A walking robot's battery goes in through its belly, and this cover closes the opening and carries the pack. Datum: the opening's centre, at the height of the pack's underside; y runs back, z up, in mm.

- Opening: 41.5 × 90.5, long way fore and aft, corner radius 12.25.
- The outside continues the belly: half axes 59.5 across, 68 along and 33 deep, centred at y 1, z 26; elliptical in plan, with an upright profile of exponent 2.6.
- Pack: 35 × 70 × 14, 62 g, centred at y −1. Foam above presses it down.
- Behind it, at y 40.6, a plug pair 20.4 × 5.2 × 10.2 lies on edge.
- A balance plug, 9.8 × 7.7 × 4.1, goes under the pack.
- The belly offers an M3 thread at y −41, its face at z 3, and a ledge behind the opening at z 1.5.
- Opened by hand, without tools. Indoors, 30 a year.

The outside is a piece of the belly's curved skin and the inside is a tray, so I print it in nylon powder and paint it like the belly. The skin is 1.4 mm thick and the rim 1.6 mm, with 0.25 mm of play all round. In front of the thumb screw its recess leaves only 0.7 mm of the rim; the screw's clamping force goes through the boss into the belly's seat, and not through this wall.

A tab at the back, 20 mm wide, reaches 2.5 mm past the hatch's edge and lies over the belly's ledge. One thumb screw at the front does the rest, through a boss 8 mm across that meets the threaded seat. When the screw is undone the foam pushes the hatch down, and a notch in its edge takes a fingernail: it is 3.5 mm deep, and so goes right through the rim and lets the nail hook over the skin.

The pack lies on two ribs 22 mm apart. Between them a low pad holds the balance plug just under the pack. The power plugs rest on a raised shelf at the back, and come out with the pack to be parted in the hand.

CAD program (FreeCAD, mm):

```python
"""Battery hatch. Hooked in by its tab and held by one thumb screw; the foam over the pack pushes it down and out when that is undone.
The brief's datum lies at (0, HATCH_Y, BAY_Z) = (0, 7, 34) here."""

import math
import FreeCAD as App
import Part
from FreeCAD import Vector

HIP_Z = 60
BODY_W = 119
BODY_L = 136
BODY_Y = 8
BELLY_H, BELLY_FULLNESS, BODY_WALL = 33, 2.6, 1.4
POST_TUBE_D = 9.5
BAY_Z = 34
HATCH, HATCH_Y, HATCH_SCREW, HATCH_TAB = (41, 90), 7, (0, -34), (20, 2.5)
XT30 = (10.2, 5.2)
XT30_AT = (0, 47.6)
SHELF_Z = 37.4
BALANCE_PLUG = (9.8, 7.7, 4.1)
BALANCE_AT = (-3.5, 16, 29.2)


def sin(angle):
    return math.sin(math.radians(angle))


def cos(angle):
    return math.cos(math.radians(angle))


def across(width, middle=0):
    return middle - width / 2, middle + width / 2


def block(x, y, z):
    return Part.makeBox(x[1] - x[0], y[1] - y[0], z[1] - z[0], Vector(x[0], y[0], z[0]))


def round_z(d, z, x=0, y=0):
    return Part.makeCylinder(d / 2, z[1] - z[0], Vector(x, y, z[0]))


def egg(height, fullness, inset=0):
    """The belly's outside, or its inside with an inset; a height below 0 runs down from its widest level, at HIP_Z."""
    half_w, half_l, rise = BODY_W / 2 - inset, BODY_L / 2 - inset, math.copysign(abs(height) - inset, height)
    sections = []
    for k in range(12):
        turn = 87.5 * k / 11
        size = (cos(turn) ** fullness + sin(turn) ** fullness) ** (-1 / fullness)
        ring = [Vector(half_w * size * cos(turn) * sin(t), BODY_Y - half_l * size * cos(turn) * cos(t), HIP_Z + rise * size * sin(turn)) for t in range(5, 365, 20)]
        curve = Part.BSplineCurve()
        curve.interpolate(Points=ring, PeriodicFlag=True, Parameters=[float(i) for i in range(len(ring) + 1)])
        sections.append(Part.Wire([curve.toShape()]))
    return Part.makeLoft(sections, True, False, False, 8)


M3_SPOT = 6.4
M3_WIDE = 3.6


def hatch_prism(play, z):
    prism = block(across(HATCH[0] + 2 * play), across(HATCH[1] + 2 * play, HATCH_Y), z)
    return prism.makeFillet(12 + play, [e for e in prism.Edges if e.BoundBox.ZLength > 1])


HATCH_BOSS, HATCH_SEAT, LEDGE_Z = 8, BAY_Z + 3, BAY_Z + 1.5  # the hatch's screw boss meets the belly at HATCH_SEAT; its tab lies over the ledge
HATCH_END = HATCH_Y + HATCH[1] / 2
NAIL_NOTCH = (14, 3.5, -18)  # diameter, depth, y

(notch_d, notch_depth, notch_y), shelf = NAIL_NOTCH, across(XT30[1] + 1, XT30_AT[1])
ribs = [block(across(1.6, x), (-60, 60), (20, BAY_Z)) for x in (-11, 11)]
pad = block(across(BALANCE_PLUG[0] + 1, BALANCE_AT[0]), across(BALANCE_PLUG[1] + 1, BALANCE_AT[1]), (20, BALANCE_AT[2]))

pocket = hatch_prism(-1.6, (20, BAY_Z)).common(egg(-BELLY_H, BELLY_FULLNESS, BODY_WALL))
for solid in [*ribs, pad, round_z(POST_TUBE_D, (20, BAY_Z), *HATCH_SCREW), block(across(HATCH_TAB[0]), (XT30_AT[1], 90), (20, BAY_Z))]:
    pocket = pocket.cut(solid)

hatch = hatch_prism(0, (20, BAY_Z)).common(egg(-BELLY_H, BELLY_FULLNESS))
hatch = hatch.cut(pocket)
hatch = hatch.fuse(block(across(HATCH_TAB[0]), (XT30_AT[1], HATCH_END), (BAY_Z, SHELF_Z)))
hatch = hatch.fuse(block(across(HATCH_TAB[0]), (shelf[0] + 2, HATCH_END + HATCH_TAB[1]), (LEDGE_Z + 0.2, SHELF_Z)))
hatch = hatch.fuse(round_z(HATCH_BOSS, (BAY_Z - 0.5, HATCH_SEAT), *HATCH_SCREW)).removeSplitter()
hatch = hatch.cut(round_z(M3_WIDE, (20, HIP_Z), *HATCH_SCREW))
hatch = hatch.cut(round_z(M3_SPOT + 0.2, (20, BAY_Z), *HATCH_SCREW))
hatch = hatch.cut(round_z(notch_d, (20, HIP_Z), HATCH[0] / 2 + notch_d / 2 - notch_depth, notch_y))

result = hatch.removeSplitter()
Part.show(result)
```
